Please design the body of a single-use lab reservoir. It holds 25 mL while a row of 12 pipette tips draws from it. Lengths are from the middle.

- Tips: 9 mm pitch, end tips at ±49.5 mm, collars 7.4 mm across. The pipette's body is 30 mm above the tip ends.
- Residue: at most 0.5 mL at 1.5 mm deep.
- Bench space: 170 x 65 mm.
- Pouring: into a 27 mm tube mouth, from either hand.
- Stacking: 50 within 450 mm, each lifting off freely.
- Loads: 5 N down on the edge, 2 N from tips on the floor, a 5 N pinch anywhere along the sides.
- Environment: 0 to 60 °C, buffers, dilute bleach, brief 70% ethanol, gamma.

Level marks are needed every 5 mL. Empty mass must stay under 8 g. We make 2,000,000 a year.

Under 8 g at two million a year points to thin formed sheet, so I make one skin of high-impact polystyrene, vacuum formed to a mean 0.35 mm. It weighs about 7.7 g.

The trough is a V ending in a channel of 1.65 mm inside radius, straight for 104 mm. At 1.5 mm deep it holds 0.40 mL. The channel hangs 0.5 mm above the bench, so the shell stands on its 150 x 63 mm flange.

Panels sunk 1.3 mm leave corner columns to grip, with four arched ribs in each long wall. The weak place is mid-wall. With a 42.5 mm skirt and a 55 mm flange, at 7.2 g, I expect only about 3 N there, which misses the 5 N pinch. Thicker sheet alone won't mend it: even if stiffness grows with the cube of the wall, 5 N takes 0.415 mm and 8.5 g. So the skirt is 46.5 mm wide and the flange 63 mm, which still fits the 65 mm of bench. The rim beside the panels is then 4.8 mm wide instead of 2.8, and the flange's overhang 8.25 mm instead of 6.25. Sideways stiffness grows with the cube of those widths, so the rim bends (2.8/4.8)³ = 0.20 times as far and the flange (6.25/8.25)³ = 0.43 times. If all the give is in these edges, 3 N becomes about 7 N; if a quarter of it is in the wall between them, which gains nothing, about 5.2 N. As the 3 N is an estimate, formed samples must still take 5 N at mid-wall. Each corner has a spout with its lip about 2.5 mm under the rim.

The skirt leans 6° to leave the tool. Four staggered ledges 7 mm high meet plain flange when alternate shells are turned, at a pitch of 7.35 mm. Flutes 0.25 mm deep mark the levels.

The model, in build123d:

```python
"""Shell."""

from math import atan, degrees, radians, sin, tan
from build123d import *

wall = 0.35  # mean wall after forming
height = 25.6
edge_r, blend_r = 0.8, 1.5
over = 3  # how far cutters run past a face
flange_length, flange_width, flange_r = 150, 63, 9
plinth = 2  # the tool's cutting punch under the flange
skirt_length, skirt_width, skirt_r, skirt_draft = 133, 46.5, 4, 6  # the width stiffens the rim against a pinch at mid-wall
side_panel, end_panel, panel_depth, panel_flare, flank = 97, 9, 1.3, 4, 50
rib_count, rib_pitch, rib_height, rib_r, rib_flare = 4, 23, 22, 6.5, 2.5
shoulder_size, shoulder_height, shoulder_r, shoulder_root_r = 10.5, 7, 2.5, 1
shoulder_draft, shoulder_flank = 1, 12
shoulder_proud = 1.4  # the near pair wraps its corners, and stands out far enough to give a turned shell's flange a flat land of about 1
far_shoulder_end, far_shoulder_proud = 56.5, 2.6  # the far pair stands inboard of the corners
mouth_length, mouth_width, upper_slope, end_slope = 120, 29, 12, 15
step_top, step_foot, step_width = 21.5, 20.3, 25
groove_floor, groove_top, groove_r, groove_slope = 0.5, 3, 2, 15  # channel for 12 tips at pitch 9
spout_lip, spout_rise, spout_slope, spout_r = (63, 19.3, 23.2), 12, 38, 3
spout_reach, spout_depth = 14, 8
marks = [(5, 8.7, 10), (10, 12.3, 6), (15, 15, 10), (20, 17.3, 6), (25, 19.3, 10)]
mark_x, mark_depth, mark_r = 36, 0.25, 1.2  # round-bottomed flutes with lips of the same radius


def slope(angle):
    return tan(radians(angle))


def apex(r, angle):
    """How far the point of a V lies beyond its rounded bottom."""
    return r / sin(radians(angle)) - r


groove_half = (groove_top - groove_floor + apex(groove_r, groove_slope)) * slope(groove_slope)
vee_slope = degrees(atan((step_width / 2 - groove_half) / (step_foot - groove_top)))


def both_sides(points):
    """One side of an outline, and its mirror image."""
    return points + [(-u, v) for u, v in reversed(points) if u]


def round_vee(r, angle, depth):
    """A V that opens upward from its rounded bottom at the origin."""
    with BuildSketch() as vee:
        Polygon(*both_sides([(0, -apex(r, angle)), ((depth + apex(r, angle)) * slope(angle), depth)]), align=None)
        fillet(vee.vertices().sort_by(Axis.Y)[0], r)
    return vee.sketch


def creases(part, low, high):
    """The edges between two heights at which faces meet at an angle."""
    normals = {}
    for face in part.faces():
        for edge in face.edges().filter_by(lambda e: low + 0.01 < (e @ 0.5).Z < high - 0.01):
            normals.setdefault(edge, []).append(face.normal_at(edge @ 0.5))
    return [edge for edge, pair in normals.items() if pair[0].get_angle(pair[-1]) > 1]


def panel_floor(turn, across):
    """The plane of a sunk panel: origin at the middle of its foot, y up the wall, z outward."""
    return Plane(Rot(Z=turn) * Pos(Y=-across / 2) * Rot(X=90 - skirt_draft)).offset(-panel_depth)


def panel(floor, width):
    with BuildPart() as pocket:
        with BuildSketch(floor):
            Polygon(*both_sides([(width / 2 + v * slope(panel_flare), v) for v in (-over, height + over)]), align=None)
        extrude(amount=over)
        sides = pocket.faces().sort_by(Axis(floor.origin, floor.x_dir))
        draft([sides[0], sides[-1]], floor, -flank)
    return pocket.part


def shoulders(end, proud, end_draft):
    """A pair of ledges on the far wall, whose outer ends lie at x = end and -end."""
    with BuildPart() as lugs:
        with Locations((end, skirt_width / 2 + proud)):
            Box(shoulder_size, shoulder_size, shoulder_height, align=(Align.MAX, Align.MAX, Align.MIN))
        for axis, side, angle in ((Axis.X, 0, shoulder_flank), (Axis.X, -1, end_draft), (Axis.Y, -1, shoulder_draft), (Axis.Y, 0, shoulder_flank)):
            draft(lugs.faces().sort_by(axis)[side], Plane.XY, angle)
        fillet(creases(lugs, 0, shoulder_height), shoulder_r)
        fillet(lugs.edges().group_by(Axis.Z)[-1], edge_r)
        mirror(about=Plane.YZ)
    return lugs.part


def trough():
    with BuildPart() as room:
        with BuildSketch(Plane.YZ) as section:
            lower = [(0, groove_floor - apex(groove_r, groove_slope)), (groove_half, groove_top), (step_width / 2, step_foot)]
            upper = [(mouth_width / 2 + (z - height) * slope(upper_slope), z) for z in (step_top, height + over)]
            Polygon(*both_sides(lower + upper), align=None)
            fillet(section.vertices().sort_by(Axis.Y)[0], groove_r)
            fillet(section.vertices().filter_by_position(Axis.Y, groove_top, height), blend_r)
        extrude(amount=mouth_length / 2, both=True)
        draft(room.faces().filter_by(Axis.X), Plane.XY.offset(height), -end_slope)
        fillet(creases(room, 0, height), blend_r)
    return room.part


def spouts():
    with BuildPart() as scoops:
        with BuildSketch(Plane(Pos(spout_lip) * Rot(Z=135) * Rot(X=90 - spout_rise))):
            add(round_vee(spout_r, spout_slope, spout_depth))
        extrude(amount=spout_reach, both=True)
        mirror(about=Plane.YZ)
        mirror(about=Plane.XZ)
    return scoops.part


def mark_place(level):
    """On the V's far wall, under the place where the skin meets that level: y up the wall, z out of it."""
    z = level - wall * sin(radians(vee_slope))
    return Pos(mark_x, groove_half + (z - groove_top) * slope(vee_slope), z) * Rot(X=90 - vee_slope)


def graduation(level, length):
    """The path of a ball cutter: a shallow flute, every side of which falls toward the groove."""
    with BuildPart() as flute:
        with BuildSketch():
            SlotOverall(length + mark_r, 2 * mark_r)
            split(bisect_by=Plane.XZ)
        revolve(axis=Axis.X)
    return mark_place(level) * Pos(Z=mark_r - mark_depth) * flute.part


def former():
    """The shape under the skin, on a plinth of the flange's outline."""
    with BuildPart() as form:
        # Skirt, with its panels, ribs and shoulders
        with BuildSketch():
            Rectangle(skirt_length, skirt_width)
        extrude(amount=height, taper=skirt_draft)
        fillet(creases(form, 0, height), skirt_r)
        for turn in (0, 180):
            add(panel(panel_floor(turn + 90, skirt_length), end_panel), mode=Mode.SUBTRACT)
            add(panel(panel_floor(turn, skirt_width), side_panel), mode=Mode.SUBTRACT)
            with BuildSketch(panel_floor(turn, skirt_width)):
                with Locations((0, rib_height)), GridLocations(rib_pitch, 0, rib_count, 1):
                    add(round_vee(rib_r, rib_flare, rib_height + over), rotation=180)
            extrude(amount=panel_depth, taper=flank)
        split(bisect_by=Plane.XY)
        fillet(creases(form, 0, height), blend_r)
        add(shoulders(skirt_length / 2 + shoulder_proud, shoulder_proud, shoulder_draft), rotation=(0, 0, 180))
        add(shoulders(far_shoulder_end, far_shoulder_proud, shoulder_flank))
        fillet(creases(form, 0, height), shoulder_root_r)

        # Trough and spouts; the spouts' sides blend into the rim, then the rim is rounded
        add([spouts(), trough()], mode=Mode.SUBTRACT)
        rim_lines = form.faces().group_by(Axis.Z)[-1].edges().filter_by(GeomType.LINE)
        fillet([e for e in rim_lines if e.length > blend_r and min(abs((e % 0).X), abs((e % 0).Y)) > 0.1], spout_r)
        fillet(creases(form, 0, height + over), edge_r)

        # Flange and graduations
        with BuildSketch():
            RectangleRounded(flange_length, flange_width, flange_r)
        extrude(amount=-plinth)
        flange = form.faces().filter_by(Axis.Z).sort_by(Axis.Z)[1]
        fillet(flange.inner_wires()[0].edges(), edge_r)
        add([graduation(level, length) for _, level, length in marks], mode=Mode.SUBTRACT)
        fillet(creases(form, groove_top, step_foot), mark_r)
    return form.part


underside = Shell(former().faces().filter_by(lambda f: f.center().Z > -wall))
with BuildPart() as shell:
    add(Solid.thicken(underside, wall))

result = shell.part
```
